Two joints carry the suction pad of a palletizing robot, and this part locks either of them crosswise. In the lower joint a 36 mm stud sits in a stem, 55 mm across its flats; in the upper one the stem's 44 mm neck sits in a 62 mm socket. Both have a 16 mm reamed hole right through, square to the axis. An 8 mm air way runs along that axis and must stay open. Each joint passes 2,950 N of weight and up to 530 N m of torque, in dust and wet. The pads are made at 200 a year, so 400 of these are needed.

Torque governs. On the thinner 36 mm stud, 530 N m becomes 14.7 kN at each side. Over the full 16 mm section, 201 mm², that is 73 MPa of shear, and the weight adds little. Quenched and tempered 42CrMo4 has plenty in hand against shocks.

The pin crosses the air way, so it has an 8 mm hole through its middle. That hole lies on the joint's axis, well inside the two shear planes, and leaves them whole. It must be lined up with the air way when the pin goes in.

One length serves both joints. At 60 mm it stands 2.5 mm out of each flat of the stem, and lies 1 mm below the round socket's surface.

It is turned, then ground to 16.04 mm for a press fit, so it needs no clip. Chamfers of 1 mm start it into the hole.

The model, in build123d:

```python
"""Stem pin."""

import math
from functools import cache
from typing import NamedTuple
from build123d import *

STOCK = 4
LEAD_IN = 1
EDGE = 0.5
PRESS = 0.04
PITCH = {3: 0.5, 4: 0.7, 5: 0.8, 6: 1, 8: 1.25, 10: 1.5, 12: 1.75, 16: 2, 20: 2.5, 24: 3, 36: 2, 48: 1.5}
CLEAR = {3: 3.4, 4: 4.5, 5: 5.5, 6: 6.6, 8: 9, 10: 11, 12: 13.5, 16: 17.5, 20: 22, 24: 25}
SINK = 2.24  # ISO 10642: the head, in diameters
AHEAD = (-1, 0, 0)
AIR_D = 8
STEM_PIN = (16, 60)


def tangents(circles):
    """(start, end, way) of the straight line from each circle to the next."""
    lines = []
    for (a, ra), (b, rb) in zip(circles, circles[1:] + circles[:1]):
        way = (b - a).normalized().rotate(Axis.Z, math.degrees(math.asin((ra - rb) / (b - a).length)))
        out = Vector(way.Y, -way.X)
        lines.append((a + out * ra, b + out * rb, way))
    return lines


def outline(nodes):
    """The face inside an anticlockwise row of corners, wrapped circles and rounded corners."""
    circles = [(Vector(*node[:2]), node[2] if len(node) == 3 else 0) for node in nodes]
    ways = [line[2] for line in tangents(circles)]
    for k, node in enumerate(nodes):
        if len(node) == 4:
            u, v = -ways[k - 1], ways[k]
            centre = circles[k][0] + (u + v).normalized() * (node[3] / math.sin(math.acos(u.dot(v)) / 2))
            circles[k] = centre, math.copysign(node[3], v.cross(u).Z)
    lines, edges = tangents(circles), []
    for (start, end, way), following in zip(lines, lines[1:] + lines[:1]):
        edges.append(Edge.make_line(start, end))
        if (following[0] - end).length > 1e-6:
            edges.append(Edge.make_tangent_arc(end, way, following[0]))
    return Face(Wire(edges))


def about(half, middle=0):
    return middle - half, middle + half


def sketch(shape, axis, at):
    """An outline laid across an axis: (y, z) across x, (x, z) across y, (x, y) across z."""
    plane = {"x": Plane.YZ.offset(at), "y": Plane.XZ.offset(-at), "z": Plane.XY.offset(at)}[axis]
    return plane * (shape if isinstance(shape, Face) else outline(shape))


def spun(points, mode=Mode.ADD):
    """Revolves an outline of (radius, z) about z."""
    return revolve(sketch(points, "y", 0), Axis.Z, mode=mode)


def contour(rows, inside=False, edge=EDGE, open_ends=(True, True)):
    """The (radius, z) line of turned rows, with a chamfer on each edge that stands out."""
    sign, points = -1 if inside else 1, []
    for k, (d, z0, z1) in enumerate(rows):
        r = d / 2
        first = open_ends[0] if k == 0 else sign * (d - rows[k - 1][0]) > 2 * edge
        last = open_ends[1] if k == len(rows) - 1 else sign * (d - rows[k + 1][0]) > 2 * edge
        points += [(r - sign * edge, z0), (r, z0 + edge)] if first and edge else [(r, z0)]
        points += [(r, z1 - edge), (r - sign * edge, z1)] if last and edge else [(r, z1)]
    return points


def turned(rows, bore=None, edge=EDGE, mode=Mode.ADD):
    """Revolves rows about z. The bore goes right through: a diameter, or rows."""
    z0, z1 = rows[0][1], rows[-1][2]
    inner = [(0, z0), (0, z1)] if bore is None else contour(bore if isinstance(bore, list) else [(bore, z0, z1)], True, edge)
    return spun(contour(rows, edge=edge) + inner[::-1], mode)


class Cut(NamedTuple):
    """A machined round feature, from the middle of its mouth into the metal.

    face: a flat seat; room: a milled recess; pilot: one that locates; bore: a bored seat; spot: a counterbore;
    drill, ream, tap: holes; sink: a countersunk hole for an ISO 10642 screw.
    A face or a floor ends inward at the diameter inner; where that is d, there is no floor."""
    kind: str
    at: tuple
    way: tuple
    d: float
    depth: float = 0
    inner: float = 0


def tap_drill(d, depth):
    """Diameter and depth of the hole under a thread."""
    return round(d - PITCH[d], 1), depth + 3 * PITCH[d]


def drill_point(d):
    return d / 2 / math.tan(math.radians(59))


@cache
def cutter(kind, d, depth):
    """The room that a feature takes, along z from its mouth."""
    r = d / 2
    if kind == "face":
        line = [(r, -STOCK), (r, 0), (0, 0)]
    elif kind in ("pilot", "bore"):
        line = [(r + LEAD_IN, 0), (r, LEAD_IN), (r, depth), (0, depth)]
    elif kind == "sink":
        line = [(SINK * r, 0), (CLEAR[d] / 2, SINK * r - CLEAR[d] / 2), (CLEAR[d] / 2, depth), (0, depth)]
    elif kind == "tap":
        core, deep = tap_drill(d, depth)
        line = [(r, 0), (r, depth), (core / 2, depth), (core / 2, deep), (0, deep + drill_point(core))]
    else:
        line = [(r, 0), (r, depth), (0, depth + drill_point(d) * (kind in ("drill", "ream")))]
    return Solid.revolve(sketch([(0, line[0][1]), *line], "y", 0), 360, Axis.Z)


def facing(at, way):
    """The place whose z points along way."""
    return Plane(at, z_dir=way).location


def machine(cuts):
    add([cutter(c.kind, c.d, c.depth).moved(facing(c.at, c.way)) for c in cuts], mode=Mode.SUBTRACT)


STEM_PIN_ROWS = [(STEM_PIN[0] + PRESS, *about(STEM_PIN[1] / 2))]
STEM_PIN_CUTS = [Cut("drill", (STEM_PIN[0] / 2 + 1, 0, 0), AHEAD, AIR_D, STEM_PIN[0] + 2)]  # in line with the air way

with BuildPart() as pin:
    turned(STEM_PIN_ROWS, edge=LEAD_IN)
    machine(STEM_PIN_CUTS)

result = pin.part
```
